- End washer for the pivots, wheels and drive pinion of a loading robot: one central screw pulls it against whatever sits on the shaft.
- Shaft ends: 35 or 40 mm in diameter, with an M10 thread, ending 0.5 to 1 mm below the face to be clamped. On four pivot pins of each robot a steel shim ring, 28 mm inside and 40 mm outside, fills that gap: it leads the tension into the pin, and the bearing gets only its preload.
- Clamped faces: a bearing ring with a bore of 40, rounded 1.5 mm at its edge and 59 mm outside; a steel sleeve or gear hub; or an aluminium or iron boss bored 40 mm with a 1 mm chamfer.
- Over the bearings a sealing cap leaves 11 mm of height, screw included.
- Tension: about 35 kN.
- One type for all places. 840 a year.

One disc has to fit every place, so the tightest ones set its size.

Outside it is 52 mm, well within the bearing ring's 59, so it can't touch the rollers or the outer ring. On the ring it bears from 43 to 51 mm, which is 590 mm², and 35 kN press with 59 MPa. On an aluminium boss, from 42 to 51 mm, it is 53 MPa, which a heat-treated casting bears. A shim ring is backed only from 28 to 38 mm, as the pin's end has a chamfer of 1 mm, and there it is 68 MPa.

It is 8 mm thick. The screw is countersunk, so nothing stands above that, and 3 mm remain under the sealing cap. The cone of 22.4 mm is 5.7 mm deep and leaves 2.3 mm of straight 11 mm hole beneath.

C45 bar is turned, drilled and countersunk in one chucking, which keeps the cone true to the face, and then blackened. Edges are broken by 0.5 mm.

The part in build123d (millimetres):

```python
"""Pin washer."""

import math
from collections import namedtuple
from build123d import *

LEAD_IN = 1
CLEAR = {4: 4.5, 5: 5.5, 6: 6.6, 8: 9, 10: 11, 12: 13.5, 16: 17.5, 20: 22}
PIN_SCREW = 10
PIN_WASHER = (52, 8)
X, Y, Z = Vector(1, 0, 0), Vector(0, 1, 0), Vector(0, 0, 1)
Boss = namedtuple("Boss", "x y r")
FEATURES = []  # what the piece in hand is made of, in order: its programs are written from these


def outline(*points):
    """A face through corners (x, y) or (x, y, radius); it wraps a Boss, and then runs anticlockwise."""
    radius = lambda c: c.r if isinstance(c, Boss) else 0
    ways = []
    for a, b in zip(points, points[1:] + points[:1]):
        angle = math.atan2(b[1] - a[1], b[0] - a[0]) + math.asin((radius(a) - radius(b)) / math.dist(a[:2], b[:2]))
        ways.append(Vector(math.cos(angle), math.sin(angle)))
    bends = []
    for c, before, after in zip(points, ways[-1:] + ways[:-1], ways):
        at = Vector(c[0], c[1])
        if isinstance(c, Boss):
            bends.append((at + before.cross(Z) * c.r, before, at + after.cross(Z) * c.r))
        else:
            back = c[2] * math.tan(math.radians(before.get_angle(after)) / 2) if len(c) > 2 else 0
            bends.append((at - before * back, before, at + after * back))
    edges = []
    for (start, way, end), following in zip(bends, bends[1:] + bends[:1]):
        if (end - start).length > 1e-6:
            edges.append(Edge.make_tangent_arc(start, way, end))
        edges.append(Edge.make_line(end, following[0]))
    face = Face(Wire(edges))
    return face if face.normal_at().Z > 0 else -face


def spun(*points):
    """A body of revolution about z through corners (r, z) or (r, z, radius)."""
    return Solid.revolve(Plane.XZ * outline(*points), 360, Axis.Z)


def note(kind, **sizes):
    FEATURES.append(dict(kind=kind, **sizes))


def cut(kind, cutter, spots, way, **sizes):
    spots = [Vector(p) for p in spots]
    note(kind, spots=spots, way=way, **sizes)
    add([Plane(p, x_dir=X if abs(way.X) < 1e-9 else Y if abs(way.Y) < 1e-9 else Z, z_dir=way) * cutter for p in spots], mode=Mode.SUBTRACT)


def drilled(spots, way, d, depth, head=0, sunk=0, sink=0, above=0):
    """Holes right through a wall of that depth, with a counterbore (head, sunk) or a countersink (sink)."""
    mouth = [(d / 2, -sunk), (head / 2, -sunk), (head / 2, above)] if head else [(d / 2, (d - sink) / 2), (sink / 2, 0)] if sink else [(d / 2, above)]
    cut("hole", spun((0, -depth - 1), (d / 2, -depth - 1), *mouth, (0, above)), spots, way, d=d, depth=depth, head=head, sunk=sunk, sink=sink, above=above)


def for_flush_screws(spots, way, size, depth):
    drilled(spots, way, CLEAR[size], depth, sink=2.24 * size)


def stepped(steps, low, edge, outward):
    """The line (r, z) along steps (diameter, length), with a chamfer on each corner that stands out."""
    line, z = [], low
    for k, (d, length) in enumerate(steps):
        r = d / 2
        rise = lambda j: edge if not 0 <= j < len(steps) else min(edge, outward * (d - steps[j][0]) / 4)
        a, b = rise(k - 1), rise(k + 1)
        line += [(r - outward * a, z), (r, z + a)] if a > 0 else [(r, z)]
        z += length
        line += [(r, z - b), (r - outward * b, z)] if b > 0 else [(r, z)]
    return line


def turned(outside, inside=(), low=0, edge=LEAD_IN, root=0):
    """A turned body from z = low upward: outside and inside are steps of (diameter, length); root is the radius in the shoulders."""
    outer, inner = stepped(outside, low, edge, 1), stepped(inside, low, edge, -1)
    note("turned", outer=outer, inner=inner, root=root)
    hollow = [b for a, b, c in zip(outer, outer[1:], outer[2:]) if (b[0] - a[0]) * (c[1] - b[1]) < (b[1] - a[1]) * (c[0] - b[0])]
    with BuildSketch(Plane.XZ) as section:
        add(outline(*[(*p, root * (p in hollow)) for p in outer], *(inner[::-1] or [(0, outer[-1][1]), (0, low)])))
    revolve(section.sketch, axis=Axis.Z)


size = PIN_WASHER

with BuildPart() as washer:
    turned([size], edge=0.5)
    for_flush_screws([(0, 0, size[1])], Z, PIN_SCREW, size[1])

result = washer.part
```
